- Holds a battery cell down in its cradle when a small robot falls or lands upside down.
- Cell: a cylinder 18.6 mm across and 68 mm long, 48 g. Datum: the middle of its axis; x along the cell, y across, z up.
- Three chassis bosses for 2 mm thread-forming screws end level with the axis: (±12, −12.8) and (0, 12.8).
- A circuit board's underside lies 12.1 mm above the axis and must not be touched.
- A soft pad, 1 mm thick and 26 × 5 mm, goes between cell and clamp.
- Load: 118 N upward in a fall.
- Warm, dry air inside a closed body.
- One per robot, 60,000 a year.

The cell must be caught from above with only 2.8 mm between it and the board. An arch 30 mm long with a 1.2 mm wall does it: its top is at 11.1 mm, leaving 1 mm to the board. The pad is squeezed from 1 to 0.6 mm, which stops rattle.

PC-ABS takes the shock, and the arch leaves its mould in a straight pull. Its inside has 7 mm corners, so no sharp bend carries the load over the cell. The lugs, though, meet the arch's wall in sharp corners, which a fall pulls open from above: there the stress rises well over the plain sum below.

Three lugs, 2.2 mm thick and 5.4 mm wide, reach out to the bosses. The single one behind takes half the load, 59 N. Its screw is 2.1 mm from the arch's wall, so the stress at the root is 59 × 2.1/(5.4 × 2.2²/6) = 28 MPa, about half of what the material yields at. The arch's top is the weak point: as a strip held at both ends, it sees roughly (118 × 20/8)/(30 × 1.2²/6) = 41 MPa, so a drop test must prove it, and the lugs' roots with it. If a root cracks, lugs 3 mm thick bring its plain stress down to 59 × 2.1/(5.4 × 3²/6) = 15 MPa.

CAD program (CadQuery, mm):

```python
"""Cell clamp. An arch over the cell, screwed to the chassis on both sides: it takes the cell's weight in a fall, and the board above takes none. Drawn in its place in the robot: the middle of the cell's axis lies at x = 0, y = -11, z = 31.5."""

import math
import cadquery as cq

SIDES = (1, -1)  # left, right
DRAFT = 1
CLEAR = 2.3
BOSS_D = 4.4
DECK_Z = 20.6
DECK_T = 1.6
DECK_TOP = DECK_Z + DECK_T
both = lambda *spots: tuple((s * x, *rest) for x, *rest in spots for s in SIDES)
CELL_Y = -11
CELL_D = 18.6
CELL_Z = DECK_TOP + CELL_D / 2
CLAMP_L, CLAMP_T, CLAMP_R, CLAMP_LUG, CLAMP_TOP = 30, 1.2, 7, 2.2, CELL_Z + CELL_D / 2 + 0.6  # the foam under its top is squeezed from 1 to 0.6
CLAMP_SCREWS = (*both((12, CELL_Y - 12.8)), (0, CELL_Y + 12.8))


def clamp_arch(wall):
    """The room under the cell clamp, with a wall round it."""
    return (
        cq.Workplane("XY")
        .box(2 * CLAMP_L, CELL_D + 0.4 + 2 * wall, 2 * (CLAMP_TOP - CELL_Z + wall))
        .edges("|X")
        .fillet(CLAMP_R + wall)
        .translate((0, CELL_Y, CELL_Z))
    )


base = cq.Workplane("XY", origin=(0, 0, CELL_Z))
lugs = (
    base.pushPoints([(x, y + math.copysign(2, CELL_Y - y)) for x, y in CLAMP_SCREWS])
    .slot2D(4 + BOSS_D + 1, BOSS_D + 1, 90)
    .pushPoints(CLAMP_SCREWS)
    .circle(CLEAR / 2)
    .extrude(CLAMP_LUG)
)
clamp = (
    clamp_arch(CLAMP_T)
    .intersect(base.rect(CLAMP_L, 60).extrude(15, taper=DRAFT))
    .union(lugs)
    .cut(clamp_arch(0))
)

result = clamp
```
